- Seals and protects the lead where it leaves a servo's case; the case is hosed down.
- Datum: centre of the lead, on the outer face of the end wall.
- Lead: flat ribbon of three wires, each 1.35 mm across at 1.35 mm pitch, threaded from inside.
- Wall: plastic, 1.0 mm thick, with a notch open at the top. Its floor is 1.45 mm below the datum and 4.7 mm wide, corners R0.6, flanks leaning out 12°.
- A 0.6 mm silicone cord presses down across the notch at 1.85 mm above the datum. Just inside the wall, a metal lip comes down to 1.3 mm.
- The lead gets tugged and bent.
- Room: 7 mm outside the wall, 3 mm inside.
- 300,000 a year.

One rubber moulding can seal the notch and the wires and ease their bend, but it doesn't hold the lead against a hard tug; that takes a brass band on the ribbon. NBR stands water and grease.

The neck copies the notch but is at least 0.3 mm larger at the floor and at each flank, so it is squeezed when it is pushed down between the leaning flanks. Its top is flat at 1.85 mm, where the silicone cord presses on it and closes the joint.

A flange on each side of the wall, 1 mm thick, stops the relief from being pulled out or pushed in. The inner one ends at 1.3 mm, under the metal lip, which traps it.

Outside, a nose tapers from 6.2 × 3.6 to 5.6 × 2.7 mm and ends 5.7 mm from the wall, so the lead doesn't bend over a hard edge. The three bores are 1.2 mm for 1.35 mm wires, tight enough to seal, and joined by a narrow slit. A funnel at the inner end helps the ribbon in.

The bores alone are too weak for a tug. The rubber presses on some 80 mm² of wire with roughly 0.2 MPa, which at a friction of 0.6 holds about 10 N. A hand pulls several times that, and the ribbon would slide through. So the lead needs a stop, which I ask of the lead's designer: a brass band 1.5 mm wide and 0.5 mm thick, crimped round the ribbon behind the inner flange, its sides pinched flat into two ears that make it 7 mm across. The notch is 5.3 mm wide at the height of the ears, so the wall stops them, with the flange between. Without ears the band would be about 5 × 2.3 mm, and a hard tug could drag it through the notch, rubber and all. With the flange it takes 2.5 of the 3 mm inside. The band is crimped on before the ribbon is threaded, and the ribbon is then pulled through until the band meets the flange.

The band grips some 14 mm² of ribbon. Crimped to roughly 10 MPa, at a friction of 0.4, it holds about 55 N, over five times what the bores do. Its edges must be rounded, because brass that cut the insulation would short the wires. How far to close the crimp has to be settled on samples, by pulling them and testing them for shorts. The band belongs to the lead, so the model below is the rubber alone. Its inner flange is 7.2 mm wide and backs the ears over their whole length.

The part in CadQuery (millimetres):

```python
"""Strain relief. Its origin is the middle of the lead, on the end face of the case."""

import math
import cadquery as cq

LENGTH = 40
LEAD_IN = 0.3
SLEEVE_LOW = 7.2
LIP_H = 1.0
RIM_T = 1.0  # the notched wall's thickness
LIP_END = SLEEVE_LOW - LIP_H
CORD_ROOM = 0.45
EDGE_R = 0.25
WIRE_D = 1.35
LEAD_Z = 4.9
RELIEF_NOTCH_W, RELIEF_NOTCH_LOW, RELIEF_NOTCH_R, RELIEF_FLARE = 4.7, 3.45, 0.6, 12  # its flanks open upward and lead the neck in
RELIEF_SQUEEZE, RELIEF_BORE_D, RELIEF_WEB, RELIEF_FUNNEL = 0.3, 1.2, 0.4, 30  # the rubber is tight in the notch and on the lead
FLANGE_W, FLANGE_H, FLANGE_T = 6.8, 4.1, 1.0
NOSE_ROOT, NOSE_TIP, NOSE_END_X = (6.2, 3.6), (5.6, 2.7), 25.7


def rounded_rect(width, height):
    return cq.Sketch().rect(width, height).vertices().fillet(0.5)


def relief_notch(top, grown=0):
    """The cable notch's outline across the case; the strain relief's neck is that outline, grown."""
    low, half = RELIEF_NOTCH_LOW - grown, RELIEF_NOTCH_W / 2 + grown
    flare = (top - low) * math.tan(math.radians(RELIEF_FLARE))
    return (
        cq.Sketch()
        .polygon([(-half, low), (half, low), (half + flare, top), (-half - flare, top), (-half, low)])
        .vertices("<Y")
        .fillet(RELIEF_NOTCH_R + grown)
    )


def relief_bore():
    """The passage for the three-wire ribbon, which is threaded through a funnel at the inner end."""
    inner_end = cq.Workplane("YZ", origin=(-RIM_T - FLANGE_T, 0, 0))
    length = NOSE_END_X - LENGTH / 2 + RIM_T + FLANGE_T
    wires = inner_end.rarray(WIRE_D, 1, 3, 1).circle(RELIEF_BORE_D / 2).extrude(length)
    web = inner_end.rect(2 * WIRE_D, RELIEF_WEB).extrude(length)
    funnel = inner_end.slot2D(3 * WIRE_D + LEAD_IN, WIRE_D + LEAD_IN).extrude(FLANGE_T, taper=RELIEF_FUNNEL)
    return wires.union(web).union(funnel)


flange = (
    cq.Workplane("YZ")
    .placeSketch(rounded_rect(FLANGE_W, FLANGE_H))
    .extrude(FLANGE_T)
    .faces(">X")
    .edges()
    .fillet(EDGE_R)
)
nose = (
    cq.Workplane("YZ", origin=(FLANGE_T, 0, 0))
    .placeSketch(
        rounded_rect(*NOSE_ROOT),
        rounded_rect(*NOSE_TIP).moved(cq.Location((0, 0, NOSE_END_X - LENGTH / 2 - FLANGE_T))),
    )
    .loft(ruled=True)
    .faces(">X")
    .edges()
    .fillet(EDGE_R)
)

# Neck in the wall's notch, and the inner flange under the metal lip, which backs the band on the lead
neck = (
    cq.Workplane("YZ", origin=(0, 0, -LEAD_Z))
    .placeSketch(relief_notch(SLEEVE_LOW - CORD_ROOM, RELIEF_SQUEEZE))
    .extrude(-RIM_T)
)
inner_top = LIP_END - LEAD_Z
inner_flange = (
    cq.Workplane("YZ", origin=(-RIM_T, 0, (inner_top - FLANGE_H / 2) / 2))
    .placeSketch(rounded_rect(FLANGE_W + 0.4, inner_top + FLANGE_H / 2))
    .extrude(-FLANGE_T)
)

result = flange.union(nose).union(neck).union(inner_flange).cut(relief_bore())
```
